Design the hollow shaft that carries a robot's upper arm and turns with it, ±190°.

Datum is the output face of the roll reducer. That face has a 44 mm recess, 3 deep, and eight M6 threads on 56 mm. A sealed ball bearing, 85 × 120 × 18, sits with its rear face at 111 mm; its outer ring slides in a fixed 120 mm bore that ends at 135 mm. At 151 mm the arm's flange bolts on: it centres on a 118 mm diameter, 3 deep, with twelve M6 screws on 88 mm. A cable pipe 30 mm across runs through the middle and stands still.

Reducer and bearing share the arm's weight as a couple. The bending moment at the bearing is about 620 N m at rest and 2,000 N m in an emergency stop. Grease and clean air inside. 400 a year.

Everything here is concentric, so it is turned from solid C45 bar, drilled through and bored out, which gives steel threads and a hard-wearing bearing seat. Hollow bar of this size comes with a bore over 36 mm, too wide for the rear floor. Both ends are drilled in a jig, and the part is left bright.

The bearing goes on from the rear, so the body is 82 mm, just under the 85 mm seat. A shoulder of 93 mm in front of the seat stops the inner ring, which is pressed on. The front flange is 118 mm across. It fits the arm's flange and clears the fixed bore by 1 mm all round. It is 20 mm thick, enough for the M6 threads.

The main bore is 68 mm, so the heads of the eight rear screws, which reach 66 mm, go in from the front. At the rear a 10 mm floor with a 36 mm hole carries those screws and clears the pipe.

The 7 mm wall sees 2,000,000 / 28,500 mm³ = 70 MPa in an emergency stop.

The part in CadQuery (millimetres):

```python
"""R spindle. Its axis is z, which points toward the arm; the reducer's output face lies at z = 84."""

import cadquery as cq

LEAD = 0.5
RING_PRESS, RING_SLIP = 0.01, 0.02  # a ball bearing is pressed on one of its rings; the other slides
PITCH = {6: 1}
TAP_DRILL = {6: 5}
CLEARANCE = {6: 6.6}

R_INPUT_BORE = 36
R_SPINDLE_END = 235
ARM_BEARING, ARM_BEARING_X = (85, 120, 18), 195  # 6917-2RS
R_SPINDLE_D, R_SPINDLE_BORE, R_SPINDLE_SPIGOT, R_SPINDLE_START = 118, 68, 44, 84
OUTPUT_GRIP = 10  # thickness under the heads of the output screws
ROLL_FLANGE_THREAD = 20 - 8 + 2 * PITCH[6]

bore, input_bore = R_SPINDLE_BORE / 2, R_INPUT_BORE / 2
spigot = (R_SPINDLE_SPIGOT - RING_SLIP) / 2
journal = (ARM_BEARING[0] + RING_PRESS) / 2
flange = R_SPINDLE_D / 2 - 0.01
spigot_end = R_SPINDLE_START - 2.5
floor = R_SPINDLE_START + OUTPUT_GRIP
shoulder = ARM_BEARING_X + ARM_BEARING[2]

# (radius, z), with the square outside corners chamfered
R_SPINDLE = [
    (input_bore, spigot_end + LEAD), (input_bore + LEAD, spigot_end),
    (spigot - LEAD, spigot_end), (spigot, spigot_end + LEAD),
    (spigot, R_SPINDLE_START),
    (41 - LEAD, R_SPINDLE_START), (41, R_SPINDLE_START + LEAD),
    (41, ARM_BEARING_X - 6),
    (journal, ARM_BEARING_X - 1), (journal, shoulder),
    (46.5 - LEAD, shoulder), (46.5, shoulder + LEAD),
    (46.5, shoulder + 2),
    (flange - LEAD, shoulder + 2), (flange, shoulder + 2 + LEAD),
    (flange, R_SPINDLE_END - LEAD), (flange - LEAD, R_SPINDLE_END),
    (bore + LEAD, R_SPINDLE_END), (bore, R_SPINDLE_END - LEAD),
    (bore, floor),
    (input_bore + LEAD, floor), (input_bore, floor - LEAD),
]

output_holes = (
    cq.Workplane("XY", origin=(0, 0, R_SPINDLE_START))
    .polarArray(56 / 2, 0, 360, 8)
    .circle(CLEARANCE[6] / 2)
    .extrude(OUTPUT_GRIP)
)

roll_flange_places = cq.Workplane("XY", origin=(0, 0, R_SPINDLE_END)).polarArray(88 / 2, 0, 360, 12)
threads = roll_flange_places.circle(6 / 2).extrude(-ROLL_FLANGE_THREAD)

# the tap drill runs out below the thread
tap_drills = (
    cq.Workplane("XY", origin=(0, 0, R_SPINDLE_END))
    .polarArray(88 / 2, 0, 360, 12)
    .circle(TAP_DRILL[6] / 2)
    .extrude(-(ROLL_FLANGE_THREAD + 2 * PITCH[6]))
)

spindle = (
    cq.Workplane("XZ")
    .polyline(R_SPINDLE)
    .close()
    .revolve(360, (0, 0), (0, 1))
    .cut(output_holes)
    .cut(threads)
    .cut(tap_drills)
)

result = spindle
```
